Each car takes two of these, 60,000 a year: small terminals that join a motor lead to a battery contact on the inside of a plastic wall.

Start from the eyelet's centre. Its shank is 2.5 mm, its head 3.8 mm, and the seat behind the terminal is 4.6 mm across. The lead, with 0.8 mm of bare strands, comes through the wall 6.1 mm to the side and 5.65 mm down. It is soldered on before the eyelet is set. Beyond that point a barrier stands 7.6 mm to the side of the eyelet, and the floor is 7.15 mm down. Use them to keep the terminal from turning when the lead is pulled.

The terminal may be at most 0.3 mm thick under the eyelet. Current is 0.2 A, and 2 A when the motor jams.

The terminal is a flat tag of 0.3 mm brass, which solders easily and doesn't rust. It is pierced and blanked in one die, with no bends.

A ring 6 mm across, with a 2.6 mm hole, covers the eyelet's seat. From it a tail runs straight to the lead: √(6.1² + 5.65²) = 8.3 mm, to a 1.1 mm eye for the strands.

The tail is 2.8 mm wide with a round end. That end lies 0.1 mm from both the barrier and the floor, so a pull on the lead can't swing the tag round its eyelet. Fillets of 0.8 mm join ring and tail.

Current is no concern. The tail's section is 0.84 mm², so 8.3 mm of it has about 0.6 mΩ and loses 1.2 mV at 2 A. The tag is symmetrical, so one shape serves both terminals.

CAD program (CadQuery, mm):

```python
"""Lead tag. The eyelet's centre is the origin, and the tail lies along +x; in place it slopes 43 degrees down."""

import math
import cadquery as cq

CELL_D = 14.3
CELL_X = 8
HOLDER_FLOOR = 1
CELL_Z = HOLDER_FLOOR + CELL_D / 2
EYELET_D = 2.5
EYELET_HOLE = EYELET_D + 0.1
NEST_PLAY = 0.1  # from the tail's end to the barrier and to the floor, which keep the tag from turning
TAG_D, TAG_T, TAG_TAIL_W, TAG_NECK_R, TAG_EYE_D = 6, 0.3, 2.8, 0.8, 1.1
BARRIER_T = 0.8
LEAD_X, LEAD_Z = (BARRIER_T + TAG_TAIL_W) / 2 + NEST_PLAY, HOLDER_FLOOR + TAG_TAIL_W / 2 + NEST_PLAY
TAG_L = math.hypot(CELL_X - LEAD_X, CELL_Z - LEAD_Z)

tail = cq.Workplane("XY").center(TAG_L / 2, 0).slot2D(TAG_L + TAG_TAIL_W, TAG_TAIL_W).extrude(TAG_T)

tag = (
    cq.Workplane("XY")
    .circle(TAG_D / 2)
    .extrude(TAG_T)
    .union(tail)
    .edges("|Z")
    .edges("<X")
    .fillet(TAG_NECK_R)
)
tag = tag.faces(">Z").workplane(origin=(0, 0, 0)).hole(EYELET_HOLE)
tag = tag.faces(">Z").workplane(origin=(TAG_L, 0, 0)).hole(TAG_EYE_D)

result = tag
```
